Spilled samples and wiping with water or 70% ethanol must not reach the four switches behind a laboratory instrument's key panel, and this part is the panel's coloured outer skin. It lies on a clear sheet of 294 × 107 mm with 1.5 mm corners; from the sheet's middle, x to the right and y up, that sheet has openings of 21 × 13 mm at (-66, 1.5) and (-66, -13.5) and of 27 × 16 mm at (110, -12.5) and (110, -35.5), and a display must be read through an area of 95 × 18 mm at (-26.5, 19). In the middle of each opening a switch button 3.5 mm across touches the skin from below and travels 0.25 mm under a press of about 3 N; 800 panels are built a year.

Liquid stays out most surely if there is no hole over a switch, so the keys work by bending an unbroken film. PET withstands water and ethanol, and a steel-rule die cuts the outline and the display's window together.

The film is 0.2 mm thick. From the button's edge to the nearest edge of a 13 mm opening is (13 - 3.5) / 2 = 4.75 mm, so a press of 0.25 mm bends it to a strain of about 3 × 0.2 × 0.25 / 4.75² = 0.7%. A thicker film would strain more and add its stiffness to the switch's force.

The only cut-out, 95 × 18 mm, lies over the display, where the clear sheet below is whole. The film is laminated to that sheet all over. The shortest way in for liquid is across the 2 mm strip between the window and the upper left key's opening, so the lamination must be sound there.

The part in FreeCAD (millimetres):

```python
"""Keypad film. The clear sheet's middle is at x = 258, y = 64.5 here; z = 0 is the film's underside."""

import FreeCAD as App
import Part
from FreeCAD import Vector

KEYPAD = (294, 107)
KEYPAD_AT = (258, 64.5)
FILM_T = 0.2
WINDOW, WINDOW_AT = (95, 18), (231.5, 83.5)


def block(xs, ys, zs, r):
    """A box from the first z to the second, with upright corners of radius r."""
    box = Part.makeBox(xs[1] - xs[0], ys[1] - ys[0], zs[1] - zs[0], Vector(xs[0], ys[0], zs[0]))
    upright = [e for e in box.Edges if e.BoundBox.XLength < 0.01 and e.BoundBox.YLength < 0.01]
    return box.makeFillet(r, upright)


def span(size, middle=0):
    return middle - size / 2, middle + size / 2


def keypad_sheet(zs):
    return block(span(KEYPAD[0], KEYPAD_AT[0]), span(KEYPAD[1], KEYPAD_AT[1]), zs, 1.5)


def window_opening(zs):
    return block(span(WINDOW[0], WINDOW_AT[0]), span(WINDOW[1], WINDOW_AT[1]), zs, 1)


film = keypad_sheet((0, FILM_T)).cut(window_opening((0, FILM_T)))

result = film
Part.show(result)
```
